Two uprights carry the rear cowl of a tracked machine, and brackets for its steering, clutch, belt guard and wiring. One design serves both sides.

Heights are from the top of the frame's cross tube, on which the part stands. That tube is 50 mm square with corners of 8 mm radius, and the upright's axis lies 15 mm behind its front face.

- Top: a flat bar under the cowl, its underside at 564 mm on the upright's axis, falling 2 degrees to the rear.
- At 256 mm: a bracket on the rear face. The tip of its M10 screw stands 6 mm out toward the upright, on its axis.
- At 106 mm: a screw with an 18 mm head is fitted from the front, through the upright, 0.4 mm inboard of its axis. Its head ends up 16 mm behind the axis, and the part must stay clear of it.
- Other brackets are joined to the front and outer faces.
- Load: the clutch bends the upright fore and aft with 120 N m over its whole height.
- Outdoors; 400 a year.

Brackets arrive on three faces, so a square tube suits better than a round one: each bracket gets a flat seat to weld to. I use 30 mm tube with a 3 mm wall in S235. Its rear face lies 15 mm behind the axis, 1 mm clear of the lower screw's head.

The foot is sawn square. Its front wall comes over the cross tube's rounded corner and stands 2 to 8 mm clear of it, so the weld there has to fill that gap across the full wall. The top is sawn at 2 degrees, so the cowl's bar lies flat on it without packing. Length on the axis is 564 mm.

Two holes for screws go through the front and rear walls. The upper one, 12 mm at 256 mm, takes the tip of the M10 screw. The lower one, 21 mm at 106 mm, is for the 18 mm screw head. With the screw 0.4 mm off the axis, a 19 mm hole would leave the head only 0.1 mm to spare on the inboard side, which a welded frame can't hold; 21 mm leaves 1.1 mm.

The weld shuts the foot, so water that gets in by the holes would stand up to 96 mm deep in the tube and rust it from inside. A 6 mm drain goes through the front and rear walls 12 mm above the foot, clear of the weld; at most 9 mm of water stays below it.

The lower hole is the weak section, because it removes metal from the walls that carry the bending. About 800 mm³ of section modulus remains there, so 120 N m gives about 150 MPa, 64% of yield, which holds. At the drain about 1900 mm³ remains, and the stress is about 63 MPa.

The part in build123d (millimetres):

```python
"""Stand."""

import cmath
import math
from build123d import *

AXLE = 320j
TUBE, TUBE_WALL = 50, 4
RAIL_TOP = 281
PLATE = 10
STAND = 30
STAND_X = 215
STAND_Y = 156
RAM_L = 150
FEED_CENTRES = 354.8


def polar(r, degrees):
    return cmath.rect(r, math.radians(degrees))


def meeting(a, from_a, b, from_b):
    """The place at those distances from a and b, on the left of the way from a to b."""
    along = (abs(b - a) ** 2 + from_a ** 2 - from_b ** 2) / 2 / abs(b - a)
    return a + (b - a) / abs(b - a) * complex(along, math.sqrt(from_a ** 2 - along ** 2))


MODULE = 3
PINION = 18
FAST = 42
LOW = 54
BULL = 66
INPUT, PIVOT = 142 + 620j, -175 + 455j
PTO = meeting(PIVOT, FEED_CENTRES, INPUT, MODULE * (PINION + LOW) / 2)
COUNTER = meeting(INPUT, MODULE * (PINION + LOW) / 2, PTO, MODULE * (FAST + LOW) / 2)
CENTRE = meeting(COUNTER, MODULE * (PINION + BULL) / 2, AXLE, MODULE * (PINION + BULL) / 2)
DOG_Y = 63
DOG_CRANK = 22
DOG_SWING = 26
STEER_LEVER = 90
STEER_Y, STEER_Z = DOG_Y + polar(DOG_CRANK, DOG_SWING / 2).imag, CENTRE.imag - polar(DOG_CRANK, DOG_SWING / 2).real
SKIN = 1.2
SEAM_X = 500
CROWN_Z = 916
COWL_RAKE = 2


def rod(start, way, d, length):
    return Solid.make_cylinder(d / 2, length, Plane(start, z_dir=way))


def box_tube(size, length, wall=TUBE_WALL, holes=()):
    """Square tube along z, with holes (z, diameter) through both walls along x."""
    with BuildPart() as part:
        with BuildSketch():
            RectangleRounded(size, size, 2 * wall)
            RectangleRounded(size - 2 * wall, size - 2 * wall, wall, mode=Mode.SUBTRACT)
        extrude(amount=length)
        for z, d in holes:
            add(rod((-size, 0, z), (1, 0, 0), d, 2 * size), mode=Mode.SUBTRACT)
    return part.part


def bar_underside(x):
    return CROWN_Z - (SEAM_X - x) * math.tan(math.radians(COWL_RAKE)) - (SKIN + PLATE) / math.cos(math.radians(COWL_RAKE))


STEER_END = complex(STEER_Y, STEER_Z) + polar(STEER_LEVER, DOG_SWING / 2)
STEER_ANCHOR = complex(STAND_Y, STEER_END.imag + RAM_L)
STAND_HOLES = [(p.imag - RAIL_TOP - TUBE, d) for p, d in ((STEER_ANCHOR, 12), (STEER_END, 21))] + [(12, 6)]  # height and diameter: the upper takes a screw's tip, the lower is for a screw's head to pass, and the last drains the foot

foot = RAIL_TOP + TUBE
with BuildPart() as part:
    add(box_tube(STAND, 600, 3, STAND_HOLES))
    split(bisect_by=Plane(Location((0, 0, bar_underside(STAND_X) - foot), (0, -COWL_RAKE, 0))), keep=Keep.BOTTOM)

result = part.part
```
